This plate closes a soccer robot's body and carries about 0.3 kg through 10 g bumps; five are needed a year. From the robot's centre, it stays within a 90 mm radius, and within 69 mm towards 30°, 150° and 270°. Distances along a side count counter-clockwise from its middle, seen from above. M3 screws meet six posts (64 mm out, 46.5 mm to either side of those directions), three mast feet (radius 50 mm at 90°, 210°, 330°), a tray at (-35, -65), (14, -65), (-38, 32), and a motor bracket (towards 30°, 42.5 and 64 mm out, 30 mm along). Board screw tips reach 1.4 mm into it at x -30 and 14, y -57.5 and 41. A 2 mm belt crosses 36.5 mm along the 30° side, from 45 mm out to the edge. Leads with plugs up to 12.6 x 7 mm rise near (-47, -6) and (28, -9). A snap-in switch, 19.2 mm (outward) x 13 mm, for 0.8 to 2.5 mm sheet, sits towards 150°, 55.5 mm out, -34.8 mm along.

Everything here is an outline or a hole in one plane, so the plate is laser cut from aluminium 5052 with no tooling. At 2 mm it suits the switch's snaps.

The outline is a 180 mm circle with three flats at 69 mm. Fourteen 3.4 mm holes take the M3 screws, and four more give room to the board screws' tips.

The belt gets a 6 mm notch that is open at the edge, because its outer run crosses the plate right at the flat. This also lets the plate go on after the belt is looped below. The notch ends 42 mm out, 3 mm clear of the inner run.

Both lead slots are 22 x 11 mm. With a 1 mm edge guard, 20 x 9 mm remains, which still passes a plug. The switch's cut-out is 19.4 mm long, 0.2 mm over its nominal size, to ease the snaps in this thickness.

The model, in CadQuery:

```python
"""Deck plate."""

import math

import cadquery as cq

CLEAR = {2: 2.4, 2.5: 2.9, 3: 3.4}
BODY_D = 180
FLAT_OUT = 69
NEAR_SIDE, KICK_SIDE, FAR_SIDE = SIDES = (270, 30, 150)
PLATE_T = 2
POST_W = 10
POST_OUT = FLAT_OUT - POST_W / 2
POST_ALONG = 46.5
LEAD_SLOTS, LEAD_SLOT_L, LEAD_SLOT_W = ((-47, -6), (28, -9)), 22, 11  # ways of the motor leads and the battery leads through the deck
REAR = 90
POST_FACE = POST_ALONG - POST_W / 2
PULLEY_DISC_T = 6
DISC_FACE = POST_FACE - 2
BELT_ALONG = DISC_FACE - PULLEY_DISC_T / 2
BELT_NOTCH_W, BELT_NOTCH_OUT = 6, 42
KICK_MOTOR_ALONG = 27
KICK_BRACKET_T = 6
KICK_BRACKET_SCREWS = (42.5, 64)
SWITCH_OUT, SWITCH_ALONG = 55.5, -34.8
SWITCH_EASE = 0.2  # the cut-out is longer in a panel over 1.5
SWITCH_CUT_L = 19.2  # cut-out length
SWITCH_CUT_W = 13  # cut-out width
TRAY_EAR = (-38, 32)
TRAY_SCREWS = ((-35, -65), (14, -65), TRAY_EAR)
BOARD_SCREWS = [(x, y) for x in (-30, 14) for y in (-57.5, 41)]
MAST_R, MAST_ANGLES = 50, (210, 330, 90)


def plan(angle, out, along=0):
    """A place measured from the flat or wheel at that angle, as x and y."""
    c, s = math.cos(math.radians(angle)), math.sin(math.radians(angle))
    return (out * c - along * s, out * s + along * c)


POST_HOLES = [plan(a, POST_OUT, s * POST_ALONG) for a in SIDES for s in (-1, 1)]
MAST_HOLES = [plan(a, MAST_R) for a in MAST_ANGLES]
KICK_HOLES = [plan(KICK_SIDE, out, KICK_MOTOR_ALONG + KICK_BRACKET_T / 2) for out in KICK_BRACKET_SCREWS]


def plate():
    """A disc with three flats."""
    flats = (
        cq.Workplane("XY")
        .polygon(len(SIDES), 2 * FLAT_OUT / math.cos(math.pi / len(SIDES)))
        .extrude(PLATE_T)
        .rotate((0, 0, 0), (0, 0, 1), REAR)
    )
    return cq.Workplane("XY").circle(BODY_D / 2).extrude(PLATE_T).intersect(flats)


lead_slots = (
    cq.Workplane("XY")
    .pushPoints(LEAD_SLOTS)
    .slot2D(LEAD_SLOT_L, LEAD_SLOT_W, 90)
    .extrude(PLATE_T)
)

# notch for the belt
belt_notch = (
    cq.Workplane("XY")
    .center(FLAT_OUT, BELT_ALONG)
    .slot2D(2 * (FLAT_OUT - BELT_NOTCH_OUT), BELT_NOTCH_W)
    .extrude(PLATE_T)
    .rotate((0, 0, 0), (0, 0, 1), KICK_SIDE)
)

# cut-out of the switch
switch_cut = (
    cq.Workplane("XY")
    .center(SWITCH_OUT, SWITCH_ALONG)
    .rect(SWITCH_CUT_L + SWITCH_EASE, SWITCH_CUT_W)
    .extrude(PLATE_T)
    .rotate((0, 0, 0), (0, 0, 1), FAR_SIDE)
)

# the board's holes are room for the tips of its screws
holes = (
    cq.Workplane("XY")
    .pushPoints([*POST_HOLES, *MAST_HOLES, *TRAY_SCREWS, *KICK_HOLES, *BOARD_SCREWS])
    .circle(CLEAR[3] / 2)
    .extrude(PLATE_T)
)

result = plate().cut(lead_slots).cut(belt_notch).cut(switch_cut).cut(holes)
```
